A six-core ribbon cable, 7.2 × 1.2 mm, leaves a robot's motor through an opening of 9.24 × 3.24 mm with 1.0 mm corners, in a plastic wall 1.5 mm thick; a circuit board, to which the cores are soldered, stands 2.7 mm inside that wall. This part has to fill the opening round the ribbon, shield it from the edge as pupils bend it, and keep any pull away from the solder. Count on the whole robot hanging from one lead, 5 N, and on 450,000 parts a year.

The pull has to end at the wall, so a flange lies inside it. At 10.7 × 4.7 mm it overlaps the opening by 0.7 mm all round, and 5 N over that 20 mm² border is only 0.25 MPa. Its 2.7 mm thickness fills the gap to the board, so the ribbon cannot be pushed inward either.

The neck is 9.3 × 3.3 mm, 0.06 larger than the opening, and as long as the wall is thick. A 0.2 mm chamfer helps it in. The ribbon passes through a slot of 7.35 × 1.35 mm, which leaves a thin gap for glue along the full 4.2 mm.

TPU gives way when the ribbon bends, where a hard edge would cut into it. The part is injection moulded and parted at the back of the flange.

CAD program (build123d, mm):

```python
"""Grommet. About the inside of the shell's rear wall; the ribbon is glued into it, and its flange takes the pull."""

from build123d import *

M = 8  # module
PLAY = 0.1  # the motor's rear face stands back by this from the building kit's grid, whose pitch is M
MOTOR_REAR = 7.5 * M - PLAY
WALL = 1.5
TERMINAL_X = 55.7
CORES, CORE_PITCH, CORE_D = 6, 1.2, 1.2
GROMMET_W, GROMMET_H, GROMMET_LIP, GROMMET_T = 9.3, 3.3, 0.7, MOTOR_REAR - WALL - TERMINAL_X

with BuildPart() as grommet:
    with BuildSketch():
        RectangleRounded(GROMMET_W, GROMMET_H, 1.03)
    extrude(amount=WALL)
    chamfer(grommet.faces().sort_by(Axis.Z)[-1].edges(), 0.2)
    with BuildSketch():
        RectangleRounded(GROMMET_W + 2 * GROMMET_LIP, GROMMET_H + 2 * GROMMET_LIP, 1)
    extrude(amount=-GROMMET_T)
    with BuildSketch():
        SlotOverall(CORES * CORE_PITCH + 0.15, CORE_D + 0.15)
    extrude(amount=GROMMET_T, both=True, mode=Mode.SUBTRACT)

result = grommet.part
```
